- Two of these guide a drone's battery tray, which slides out to the rear. 4,000 a year, outdoors, with grit.
- Datum: middle of the inner face; y to the rear, x outward.
- Hangers: seats for a bar 10 × 10 mm at y ±55; each holds it with an M4 screw from outside.
- Tray runner: a neck 3 mm thick enters from inside, with a hook 4.8 mm high behind it, 4.6 mm deep in all. The hook must keep the rails from spreading.
- Home position: the runner's front end at y −70, where it must stop.
- Latch: a 4 mm pin crosses from outside at y 92; its housing has M3 screws at y 80.5 and 103.5.
- Load on each: 515 N down in a hard landing; the pair takes 315 N sideways.
- The tray is put in by feel. Left and right should share one part.

Even if all 515 N stood midway between the hangers, the moment would be 515 × 0.110 / 4 = 14 N m. With a section modulus of 145 mm³ that is 98 MPa, which 6063-T6 bears. The section is constant and needs an undercut slot, so it is extruded, sawn to 220 mm and drilled.

The T-slot has a 3.4 mm mouth and is 7 mm high and 5 mm deep inside. The runner gets 0.4 mm of play at the neck, which tolerates grit, and its hook pulls on a lip 1.4 mm thick. The outer 5 mm stays solid for the M4 and M3 threads.

At the rear the mouth is milled to flare to 8.6 mm over 12 mm, so the tray finds its way in. A 3 mm hole at y −71.5 takes a stop pin, whose rear side stands at −70. A 4.2 mm hole guides the latch pin. The section is symmetrical, so the rail serves the other side when turned over.

The part in build123d (millimetres):

```python
"""Rail. Along Y, with its T-slot toward -X; turned over, it serves the left side."""

from build123d import *

LEG_Y = 55
RAIL = 10
RAIL_L = 220
GROOVE_MOUTH, GROOVE_H, GROOVE_DEPTH, GROOVE_LIP, FLARE_H, FLARE_L = 3.4, 7, 5, 1.4, 8.6, 12  # a T-slot, flared where the tray enters
RUNNER_HALF = 70
STOP_PIN_D = 3
KNOB_Y = 92
HOUSING_SCREW = 11.5
LOCK_D = 4
ALIGN_UP = (Align.CENTER, Align.CENTER, Align.MIN)


def polygon(points, plane=Plane.XY, inset=0):
    with BuildSketch(plane) as sketch:
        Polygon(*points, align=None)
        if inset:
            offset(amount=-inset, kind=Kind.INTERSECTION)
    return sketch.sketch


def bore(d, depth):
    """A straight hole from the current locations along their +Z."""
    Cylinder(d / 2, depth, align=ALIGN_UP, mode=Mode.SUBTRACT)


RAIL_HALF = [(GROOVE_DEPTH, GROOVE_H / 2), (GROOVE_LIP, GROOVE_H / 2), (GROOVE_LIP, GROOVE_MOUTH / 2), (0, GROOVE_MOUTH / 2), (0, RAIL / 2), (RAIL, RAIL / 2)]
RAIL_SECTION = [*RAIL_HALF, *[(x, -z) for x, z in reversed(RAIL_HALF)]]
STOP_PIN_Y = -RUNNER_HALF - STOP_PIN_D / 2
RAIL_THREADS = [(-LEG_Y, 4), (LEG_Y, 4), (KNOB_Y - HOUSING_SCREW, 3), (KNOB_Y + HOUSING_SCREW, 3)]  # M4 and M3
RAIL_BORES = [(KNOB_Y, LOCK_D + 0.2), (STOP_PIN_Y, STOP_PIN_D)]
FLARE = [(RAIL_L / 2, FLARE_H / 2), (RAIL_L / 2 - FLARE_L, GROOVE_MOUTH / 2)]

with BuildPart() as part:
    extrude(polygon(RAIL_SECTION, Plane.XZ), RAIL_L / 2, both=True)
    extrude(polygon([*FLARE, *[(y, -z) for y, z in reversed(FLARE)]], Plane.YZ), GROOVE_DEPTH, dir=(1, 0, 0), mode=Mode.SUBTRACT)
    for y, d in (*RAIL_THREADS, *RAIL_BORES):
        with Locations(Location((GROOVE_DEPTH, y, 0), (0, 90, 0))):
            bore(d, RAIL)

result = part.part
```
